- Carries a robot's arm on its shoulder block, and houses the first joint and the arm's controller.
- Datum: the block's flat face; heights run outward along the joint's axis.
- Block: four M6 threads, 14 mm deep, on a 95 mm circle at 45°; two 5 mm dowels on the same circle at 90° and 270°, standing 7 mm out.
- Joint: its shoulder rests at 132 mm. Behind it come a spigot of 73.97 mm, 10 long, then a 72 mm body reaching 64 mm back. Six radial M3 threads at 127.5 mm, the first at 30°.
- Controller: 68 mm board on 20 mm posts; its leads coil above it, up to 35 mm from the axis.
- A cover with an 84 mm hole surrounds the part at 123 mm.
- Screw heads near the mouth are hidden by a rubber ring, 6.8 wide and 1 thick.
- Load: 80 N m bending at the foot, 130 N m twist. Indoors.
- 200 a year.

The job is a stiff tube with a foot, open right through for board and leads. At 200 a year I cast it in A356 by the lost-wax process and machine only what must fit.

The barrel is 82 mm outside, which leaves 1 mm all round in the cover's hole. Only the first 12 mm of the bore are machined, to 74 mm, for the joint's spigot. The rest stays as cast at 73.2 mm and clears the 72 mm body.

A groove 0.8 mm deep takes the rubber ring. Under it 3.2 mm of wall remain, of which the countersunk M3 heads use 1.8. That sets the wall, not strength: 80 N m on this section's 14,400 mm³ is under 6 MPa before the screw holes.

The countersinks end at 6.8 mm across, the ring's width, and run straight out from there, which still lets the 6.7 mm heads in. If they flared on above the groove's floor, they would be 8.6 mm across at the barrel's surface. They would notch both edges of the 7 mm groove, where the ring doesn't hide them, and leave 0.2 mm of the 1 mm lip at the mouth.

The foot is 107 mm across and 8 mm thick, deeper than the dowels stand out. A small cone joins it to the barrel and ends where the M6 heads begin. That leaves the heads no gap, and a casting strays by a few tenths and has a radius in that corner. So the four seats are spot-faced to 11 mm across and 0.5 mm deep, which gives the heads 0.5 mm all round and leaves 7.5 mm of foot under them. The barrel leaves a tool holder no room above the foot, so a back spot-facer cuts them through the screw holes.

The part in CadQuery (millimetres):

```python
"""Arm base. Houses the first joint and the arm's controller; inside the torso.
z = 0 is at the mouth, where the joint's shoulder rests; the foot's face on the block is at z = -132."""

import cadquery as cq

CLEAR = {2: 2.4, 2.5: 2.9, 3: 3.4, 4: 4.5, 5: 5.5, 6: 6.6, 8: 9}
SUNK_HEAD = 2.24  # countersunk head, in diameters (ISO 10642)
LEAD_IN = 0.4
DOWEL_PLAY = 0.02

# Large joint
D = 82  # outside of the link
SEAT = 74  # bore of the link
RING = 7  # width of a black ring
SCREW = 3
SCREWS = 6  # in each radial circle

LIP = 1
RING_SUNK = 0.8
SCREW_SUNK = 0.15
SPIGOT = RING + 2 * LIP  # thickness of the output flange
GROOVE_R = D / 2 - RING_SUNK
BASE_TO_SHOULDER = 240
SHOULDER_NECK = 108
CAST_ROOM = 0.8
FOOT_D = 107
FOOT_THICK = 8
FOOT_CIRCLE = 95
FOOT_SCREW = 6
FOOT_SCREWS = 4
FOOT_SEAT = (11, 0.5)  # spot-face under each screw's head: diameter and depth
FOOT_DOWEL_D = 5


def turned(profile):
    return cq.Workplane("XZ").polyline(profile).close().revolve(360, (0, 0), (0, 1))


def sunk_hole(d, depth, above, wide):
    """Clearance hole for a countersunk screw whose head lies SCREW_SUNK below z = 0. The countersink ends at the given width and runs straight out."""
    rim, hole = SUNK_HEAD * d / 2 + SCREW_SUNK, CLEAR[d] / 2
    return turned([(0, above), (wide / 2, above), (wide / 2, wide / 2 - rim), (hole, hole - rim), (hole, -depth), (0, -depth)])


def seat(depth):
    """The machined bore of a link's end, with its lead-in."""
    r = SEAT / 2
    return turned([(0, 0), (r + LEAD_IN, 0), (r, -LEAD_IN), (r, -depth), (0, -depth)])


BASE_LONG = BASE_TO_SHOULDER - SHOULDER_NECK


def arm_base_profile():
    r = (SEAT - CAST_ROOM) / 2
    foot = -BASE_LONG
    return [(r, 0), (D / 2, 0), (D / 2, -LIP), (GROOVE_R, -LIP), (GROOVE_R, -LIP - RING), (D / 2, -LIP - RING), (D / 2, foot + FOOT_THICK + 1.5),
            (D / 2 + 1.5, foot + FOOT_THICK), (FOOT_D / 2, foot + FOOT_THICK), (FOOT_D / 2, foot), (r, foot)]


def foot_holes(d, z, height, count, start):
    return (
        cq.Workplane("XY", origin=(0, 0, z))
        .polarArray(FOOT_CIRCLE / 2, start, 360, count)
        .circle(d / 2)
        .extrude(height)
    )


part = turned(arm_base_profile()).cut(seat(SPIGOT + 3))

# As wide as the rubber ring, which is 0.2 narrower than its groove, so that the groove's edges stay whole.
rim_hole = (
    sunk_hole(SCREW, GROOVE_R - SEAT / 2 + 1, RING_SUNK + 0.5, RING - 0.2)
    .rotate((0, 0, 0), (0, 1, 0), 90)
    .translate((GROOVE_R, 0, -SPIGOT / 2))
)
for k in range(SCREWS):
    part = part.cut(rim_hole.rotate((0, 0, 0), (0, 0, 1), (180 + 360 * k) / SCREWS))

part = part.cut(foot_holes(CLEAR[FOOT_SCREW], -BASE_LONG, FOOT_THICK, FOOT_SCREWS, 45))
part = part.cut(foot_holes(FOOT_SEAT[0], FOOT_THICK - FOOT_SEAT[1] - BASE_LONG, 3, FOOT_SCREWS, 45))  # also clears the foot of the cone
part = part.cut(foot_holes(FOOT_DOWEL_D + DOWEL_PLAY, -BASE_LONG, FOOT_THICK, 2, 90))

result = part
```
